One tray a year carries a rover's electronics, about 4 kg at jolts of 3 g, between hull walls 422 mm apart; it slides in from the front and is screwed through M4 holes in the walls at y = -170, -58, 38 and 150, 101 mm above the floor, over battery straps 82.5 mm high at x = ±80 to ±110. In mm from the hull's centre (x, y), M3 screws from below hold the computer at (0, 122) on 220 x 110, control board (85, -120) on 60 x 100, contactor (-80, -75) 44 apart in x, main fuses (0, -80) 48 in x, drive fuses (0, -155) 64 in y, relays (±103, 0) 68 in y, and on two diagonal corners the drill driver (-85, -155) on 36 x 48 and six wheel controllers (±172, at y = -155, -85 and 90) on 40 x 54. The 6 mm leads of the middle and rear wheels pass down through the tray at (±182, ±16).

All the units should be wired on the bench and go in together, so I make one sheet that spans the hull. It is 421.5 x 400 mm in 2 mm 5052, laser-cut with every unit's mounting holes and folded up at both sides. If it were exactly as wide as the gap between the walls, a fold slightly too wide would jam it on its way in. So its width is 421.5 ± 0.3 mm, which leaves at least 0.2 mm of play; the wall screws then draw the lips out.

The lips are 25 mm high. Pressed-in M4 nuts sit in them 15 mm above the tray's underside, so the wall screws need no hand inside. These holes are drilled and reamed only after folding, because the fold's error would otherwise shift them against the walls.

At 3 g, units and sheet load it with about 145 N. Taken as simply supported, it sees 145 × 422/8 = 7.6 Nm on 222 mm³ at its weakest line, or 34 MPa. Stiffness is the tighter limit: under the screw heads 1.8 mm are left above the straps. With the lips held flat to the walls the sheet dips about 1.3 mm there; with free edges it would touch. Three windows, 60 mm long, lie across the middle.

CAD program (FreeCAD, mm):

```python
"""Tray. z = 0 is its underside, 86 mm above the hull's floor; TRAY_Z and TRAY_SCREW_Z count from the ground, 185 mm below that floor."""

import FreeCAD as App
import Part
from FreeCAD import Vector

PLATE = 5
SHEET_T = 2
SIDE_X = 216
SHEET_BEND = 2
AISLE = 30
TRAY_PLAY = 0.25  # between each lip and its wall; the width over the lips is held to 0.3 either way
TRAY_Z, TRAY_Y, TRAY_LIP, TRAY_SCREW_Y, TRAY_SCREW_Z = 271, 200, 25, (-170, -58, 38, 150), 286
COMPUTER_AT, CONTACTOR_AT, MAIN_FUSES_AT, DRIVE_FUSES_AT = (0, 122), (-80, -75), (0, -80), (0, -155)
BOARD_AT, DRILL_DRIVER_AT, CONTROLLER_X, CONTROLLER_Y, RELAY_X = (85, -120), (-85, -155), 172, (-155, -85, 90), 103
BOARD_PITCH = (60, 100)
CLEAR = {2: 2.4, 3: 3.4, 4: 4.5, 5: 5.5, 6: 6.6, 8: 8.5}
CLINCH = {3: (4.2, 6.3, 1.5), 4: (5.4, 7.9, 2.2), 5: (6.4, 8.7, 3.2)}
SIDES = (-1, 1)


def corners(w, h, x=0, y=0):
    return [(x + i * w / 2, y + j * h / 2) for i in SIDES for j in SIDES]


def shifted(points, by):
    return [(x + by[0], y + by[1]) for x, y in points]


def bent_block(x, low, high, radius):
    """A block as long as the tray, with its two long bottom edges rounded."""
    block = Part.makeBox(2 * x, 2 * TRAY_Y, high - low, Vector(-x, -TRAY_Y, low))
    edges = [e for e in block.Edges if abs(e.CenterOfMass.z - low) < 1e-6 and abs(e.CenterOfMass.y) < 1e-6]
    return block.makeFillet(radius, edges)


FEET = {"Computer": corners(220, 110), "Contactor": [(-22, 0), (22, 0)], "Main fuses": [(-24, 0), (24, 0)], "Drive fuses": [(0, -32), (0, 32)],
        "Drill driver": [(-18, -24), (18, 24)], "Wheel controller": [(-20, -27), (20, 27)], "Brake relays": [(0, -34), (0, 34)], "Board": corners(*BOARD_PITCH)}
TRAY_UNITS = [("Computer", COMPUTER_AT), ("Contactor", CONTACTOR_AT), ("Main fuses", MAIN_FUSES_AT), ("Drive fuses", DRIVE_FUSES_AT),
              ("Drill driver", DRILL_DRIVER_AT), *[("Wheel controller", (s * CONTROLLER_X, y)) for s in SIDES for y in CONTROLLER_Y],
              *[("Brake relays", (s * RELAY_X, 0)) for s in SIDES]]
TRAY_X, TRAY_WINDOWS = SIDE_X - PLATE - TRAY_PLAY, ((0, 124), (-166, 44), (166, 44))
TRAY_HOLES = [Part.makeCylinder(CLINCH[4][0] / 2, SHEET_T, Vector(s * TRAY_X, y, TRAY_SCREW_Z - TRAY_Z), Vector(-s, 0, 0))
              for s in SIDES for y in TRAY_SCREW_Y]


def tray_openings():
    openings = [Part.makeCylinder(CLEAR[3] / 2, SHEET_T, Vector(x, y, 0))
                for name, place in TRAY_UNITS + [("Board", BOARD_AT)] for x, y in shifted(FEET[name], place)]
    for x, w in TRAY_WINDOWS:
        window = Part.makeBox(w, 2 * AISLE, SHEET_T, Vector(x - w / 2, -AISLE, 0))
        upright = [e for e in window.Edges if abs(e.CenterOfMass.z - SHEET_T / 2) < 1e-6]
        openings.append(window.makeFillet(6, upright))
    return openings


part = bent_block(TRAY_X, 0, TRAY_LIP, SHEET_BEND + SHEET_T)
part = part.cut(bent_block(TRAY_X - SHEET_T, SHEET_T, TRAY_LIP + SHEET_T, SHEET_BEND))
part = part.cut(tray_openings() + TRAY_HOLES)

result = part.removeSplitter()
Part.show(result)
```
